- The hinge pin of a drive tray's handle, fitted once and never removed.
- Datum: the middle of the tray's thickness, along the pin's axis.
- Two zinc ears with 2.55 bores; outer faces at ±6.5, inner faces at about ±5.1. One bore is countersunk to 2.9 at its outer face.
- Between them, two steel cheeks with 2.65 bores, from 3.75 to 4.75 each side, turn through 55°.
- A coil spring with a 3.1 bore sits in the middle. The pin is pushed through ears, cheeks and coil in one go.
- Nothing may pass ±7.5, for the neighbouring trays.
- Load: 400 N across the pin when a tray jams, shared by the cheeks.
- Indoor air, 200 swaps.
- 300,000 a year.

With 1 mm of room outside each ear, the pin is a semi-tubular rivet: a low head on one side and a hollow tail that is rolled over on the other. Rolling needs much less force than upsetting a solid end, which protects the zinc ears. It is cold headed in soft stainless 304.

The shank is 2.5 mm. Each end carries 200 N: 200 / 4.9 = 41 MPa in shear. Bending, taken from the middle of a cheek to the middle of an ear, gives 200 × 1.5 / 1.53 = 200 MPa. That is close to the yield of soft 304, so the jammed case needs a test.

The head is 3.4 mm across and 0.6 high. The tail has a 1.6 mm hollow and starts out pointed to 2.1 mm, to find the bores and the coil. Rolled, it is 3.4 mm across and 0.4 high, so the pin ends at 7.1 and 6.9 mm.

The model, in CadQuery:

```python
"""Pivot pin. A semi-tubular rivet: its pointed tail finds the bores and the coil, and is then rolled over outside the far ear."""

import cadquery as cq

EAR_OUT = 6.5
PIN_D, PIN_HEAD, PIN_HEAD_H = 2.5, 3.4, 0.6
PIN_BORE, PIN_POINT, PIN_TAIL, ROLL_H = 1.6, 2.1, 1.25, 0.4


def pin_profile(staked):
    """Radius and height round the pivot pin, from the floor of its hollow tail to its head."""
    r, hollow, head = PIN_D / 2, PIN_BORE / 2, PIN_HEAD / 2
    rolled = [(hollow, -EAR_OUT - ROLL_H), (head, -EAR_OUT - ROLL_H), (head, -EAR_OUT)]
    pointed = [(hollow, -EAR_OUT - PIN_TAIL), (PIN_POINT / 2, -EAR_OUT - PIN_TAIL)]
    return [(0, 0.7 - EAR_OUT), (hollow, 0.3 - EAR_OUT), *(rolled if staked else pointed), (r, -EAR_OUT),
            (r, EAR_OUT), (head, EAR_OUT), (head, EAR_OUT + PIN_HEAD_H), (0, EAR_OUT + PIN_HEAD_H)]


staked = True

pin = (
    cq.Workplane("XZ")
    .polyline(pin_profile(staked))
    .close()
    .revolve(360, (0, 0, 0), (0, 1, 0))
    .faces(">Z")
    .edges()
    .fillet(PIN_HEAD_H / 2)
)
if staked:
    pin = pin.faces("<Z").edges().fillet(ROLL_H / 2)

result = pin
```
